When a slide's carriage is driven past its travel, two of these side by side take the blow against a flat metal face. Each must absorb about 3 J before a solid stop takes over, 9 mm from the surface that the buffer stands on. A steady push of 680 N on each must leave that stop untouched.

One M3 × 8 cap screw holds it, through a 9 × 3.2 × 0.8 mm steel washer at the foot. The screw's head is 5.5 mm across and 3 mm high, and must never meet the struck face. The screw must stay tight over the years.

There is room for 20 mm diameter and 14 mm height. Under the blow the buffer's middle may swell to 23 mm across before it touches metal. Expect dust and some grease. Four go in each slide, so 6,000 a year.

TPU of 95 Shore A is stiff enough to take the energy in a short stroke, and 6,000 a year justify a small mould.

The buffer is 13 mm high, so it can be squeezed 4 mm before the solid stop. I estimate about 408 N/mm each, which gives 408 × 4² / 2 = 3.3 J. The steady 680 N takes 1.7 mm. Both are to be tested. TPU keeps its volume, so at 9 mm high the buffer's middle swells to about 22 mm at most, inside the 23 mm.

A screw tightened on plastic loosens as the plastic creeps. The washer is therefore moulded into the foot, and the screw clamps metal on metal.

If that washer lay flush with the foot, only the TPU's grip on its rim would hold the two together, and the buffer could pull off over the screw's head, which is narrower than the well. The washer is therefore raised 0.5 mm on a second steel washer, 7 × 3.2 × 0.5 mm, moulded in beneath it. TPU fills the 0.5 mm under the larger one's rim and reaches 1 mm in all round. The M3 × 8 screw still reaches 6.7 mm into its thread.

The outside tapers from 18 to 17 mm and the well opens from 5.8 to 6.2 mm, both for release from the mould. The screw's head ends 4.3 mm above the foot, far below the 9 mm to which the buffer can be pressed. The tip's edge is rounded 0.8 mm.

CAD program (CadQuery, mm):

```python
"""Buffer."""

import cadquery as cq

BUFFER_D, BUFFER_TIP, BUFFER = 18, 17, 13
BUFFER_WELL = (5.8, 6.2)  # at the washer and at the tip
WASHER_D = 9
WASHER = 0.8
LOW_WASHER_D, LOW_WASHER = 7, 0.5  # raises the larger washer, so that TPU holds under its rim


def turned(profile):
    """A half section (radius, z) on the XZ plane, revolved about Z."""
    return cq.Workplane("XZ").polyline(profile).close().revolve(360, (0, 0), (0, 1))


buffer = (
    turned([(0, 0), (BUFFER_D / 2, 0), (BUFFER_TIP / 2, BUFFER), (0, BUFFER)])
    .faces(">Z").edges().fillet(0.8)
)

# The room of both washers, and a drafted well for an M3 screw, whose head stays far below the tip.
seat = LOW_WASHER + WASHER
buffer = buffer.cut(turned([
    (0, 0), (LOW_WASHER_D / 2, 0), (LOW_WASHER_D / 2, LOW_WASHER), (WASHER_D / 2, LOW_WASHER), (WASHER_D / 2, seat),
    (BUFFER_WELL[0] / 2, seat), (BUFFER_WELL[1] / 2, BUFFER), (0, BUFFER)]))

result = buffer
```
